Four samarium cobalt rings, each 32 x 25 x 3.5, turn with an aluminium rotor at 60,000 rpm and centre its top. They are brittle and must never go into tension. Design the piece that holds them in the rotor. Zero is the rotor's top face, 48 across. The rotor has a 34 mm bore, 21.75 deep, with a ledge at the bottom. The magnets must stand from 7.65 to 21.65 deep. A fixed nut, 24 across, passes down the middle to 7.9 deep, and fixed metal begins 6 mm above the face. The rotor may warm by 70 K, and must not be heated above 120 C for fitting. Fitters also need places here for M3 balance screws, reachable from above, and a way to hold the rotor still. We build 2,000 rotors a year, one set of magnets in each.

A free magnet ring would carry about 8,300 x 90² = 67 MPa of hoop tension, more than this material stands. It has to be squeezed from outside by something that grows little, so I choose grade 5 titanium, turned and ground.

The rings are pressed 0.05 mm tight into a sleeve with 1.07 mm of wall, up against a lip 1.5 thick. The lip's 26 mm bore clears the fixed nut by 1 mm.

The sleeve is 0.08 mm larger than the rotor's bore. Over 70 K the aluminium outgrows it by about 34 x 15e-6 x 70 = 0.036 mm; the rest of the fit is left for the rotor's stretch at speed, to be tested. It goes in chilled, with the rotor warmed.

A flange 47 across and 3 thick rests on the rotor's face and leaves 3 mm above it. Its eight M3 holes on a 41 mm circle take balance screws or a pin spanner.

CAD program (OpenSCAD, mm):

```openscad
// Magnet carrier. The rotor's top face, the brief's zero, is at z = 180 here (ROWS_TOP); up is +Z.

$fn = 192;

CORE_R = 24;
ROWS_Z = 120;
ROWS = [
    for (i = [1:3]) [40, 2.5, 36, 24, 4.5],
    [40, 2.5, 36, 24, 5.5],
    for (i = [1:2]) [30, 5.5, 32, 32, 5.5],
    [CORE_R, 9, 26, 38, 0]
];
ROWS_TOP = ROWS_Z + [for (row = ROWS) row[1] + row[4]] * [for (row = ROWS) 1];
BALANCE_R = 20.5;
BALANCE_HOLES = 8;
BALANCE_D = 3;
POST_FOOT_Z = 156.5;
MAGNETS = 4;
MAGNET_H = 3.5;
OUTER_MAGNET_R = [12.5, 16];
// the titanium carrier keeps the brittle rings squeezed, at speed and hot
MAGNET_SEAT_R = OUTER_MAGNET_R[1] - 0.025;
CARRIER_SEAT_R = 17;
// radius and thickness
CARRIER_LIP = [13, 1.5];
CARRIER_FLANGE = [23.5, 3];
DISC_SPRING_H = 0.8;
PRELOAD_OFFSET = 0.25;
INNER_Z = POST_FOOT_Z + 2 * DISC_SPRING_H;
OUTER_Z = INNER_Z + PRELOAD_OFFSET;  // the rings stand 0.25 above fixed magnets inside them, which lifts the rotor against its lower ball bearing with 30 N, and harder as it warms

CARRIER_R = CARRIER_SEAT_R + 0.04;
CARRIER_TOP = ROWS_TOP + CARRIER_FLANGE[1];
LIP_Z = OUTER_Z + MAGNETS * MAGNET_H;

eps = 0.1;

// Closed (radius, height) outline, to be revolved about Z.
CARRIER_OUTSIDE = [
    [CARRIER_R - 0.3, OUTER_Z + 0.4],
    [CARRIER_R, OUTER_Z + 1],
    [CARRIER_R, ROWS_TOP],
    [CARRIER_FLANGE[0], ROWS_TOP],
    [CARRIER_FLANGE[0], CARRIER_TOP]
];
CARRIER_WELL = [
    [MAGNET_SEAT_R, CARRIER_TOP],
    [MAGNET_SEAT_R, LIP_Z + CARRIER_LIP[1]],
    [CARRIER_LIP[0], LIP_Z + CARRIER_LIP[1]]
];
CARRIER_SEAT = [
    [CARRIER_LIP[0], LIP_Z],
    [MAGNET_SEAT_R, LIP_Z],
    [MAGNET_SEAT_R, OUTER_Z + 1],
    [MAGNET_SEAT_R + 0.15, OUTER_Z + 0.4]
];

// they also take a pin spanner, to hold the rotor still
module top_holes() {
    for (i = [0:BALANCE_HOLES - 1])
        rotate([0, 0, 360 * i / BALANCE_HOLES])
            translate([BALANCE_R, 0, ROWS_TOP - eps])
                cylinder(h = CARRIER_FLANGE[1] + 2 * eps, d = BALANCE_D);
}

module carrier() {
    difference() {
        rotate_extrude()
            polygon(concat(CARRIER_OUTSIDE, CARRIER_WELL, CARRIER_SEAT));
        top_holes();
    }
}

carrier();
```
